- Upright pivot that joins a toy rover's caster fork to its chassis and lets the fork swing all the way round.
- Heights are above the floor. The chassis has a plastic sleeve from 24 to 38.5 mm, 7.2 mm across at its foot and 10.5 at its top. The acetal fork bears against the sleeve's lower end at 24 and has solid material down to 17. Both bores will be made to suit this part.
- The fork goes under the sleeve first; this part must then be fitted from above and keep the fork from dropping when the rover is lifted.
- A plate lies above, its underside at 51.
- The roller touches the floor 6 mm off the pivot axis and can be loaded with 46 N upward.
- It must swing without grease, with friction up to 0.4.
- 20,000 a year; dusty floors, damp hands.

Strength asks for a thick pivot and free swinging for a thin one. At 46 N and 6 mm the bending moment is 276 N mm. A 2 mm stem would see 350 MPa, about where soft steel yields; 3 mm brings it down to 104.

A side force F at the floor presses on the sleeve's two ends with 4.3 F in all. At friction 0.4 and a radius of 1.5 mm that resists with 2.6 F mm, against the 6 F mm that turns the fork. The weight on the fork adds friction of its own, so the swing is to be tested.

The stem is headed from steel wire in one blow and nickel plated. Its shank runs from 18 to 38.75 mm, so 6 mm of it presses into the fork and the head stays 0.25 clear of the sleeve. The head is 6 mm across and 1.2 high, enough to carry the fork's weight. A 0.3 mm chamfer at the foot starts the press.

CAD program (build123d, mm):

```python
"""Caster stem. A thin stem in a long sleeve: the caster swings round without grease, up to a friction of 0.4."""

from build123d import *

LEAD_IN = 0.3
SWIVEL_Z = (24, 38.5)
STEM_D = 3
STEM_HEAD_D = 6
STEM_HEAD_H = 1.2
STEM_FOOT = 18
PLAY = 0.25  # running fits of mouldings


def outline(corners):
    """A polygon of (x, y) or (x, y, corner radius)."""
    turning = sum(a[0] * b[1] - b[0] * a[1] for a, b in zip(corners, corners[1:] + corners[:1]))
    with BuildSketch() as s:
        Polygon(*[c[:2] for c in (corners if turning > 0 else corners[::-1])], align=None)
        for x, y, r in (c for c in corners if len(c) == 3):
            fillet(s.vertices().sort_by_distance((x, y, 0))[0], r)
    return s.sketch


def turned(profile, points=((0, 0),), mode=Mode.ADD):
    """Revolves a profile of (r, z) or (r, z, corner radius) about an upright axis at each point."""
    with BuildPart(mode=Mode.PRIVATE) as feature:
        revolve(Plane.XZ * outline(profile), Axis.Z)
    add([feature.part.moved(Pos(x, y)) for x, y in points], mode=mode)


STEM_NECK = SWIVEL_Z[1] + PLAY
STEM_PROFILE = [(0, STEM_FOOT), (STEM_D / 2 - LEAD_IN, STEM_FOOT), (STEM_D / 2, STEM_FOOT + LEAD_IN), (STEM_D / 2, STEM_NECK), (STEM_HEAD_D / 2, STEM_NECK),
                (STEM_HEAD_D / 2, STEM_NECK + STEM_HEAD_H, 0.8), (0, STEM_NECK + STEM_HEAD_H)]

with BuildPart() as p:
    turned(STEM_PROFILE)

result = p.part
```
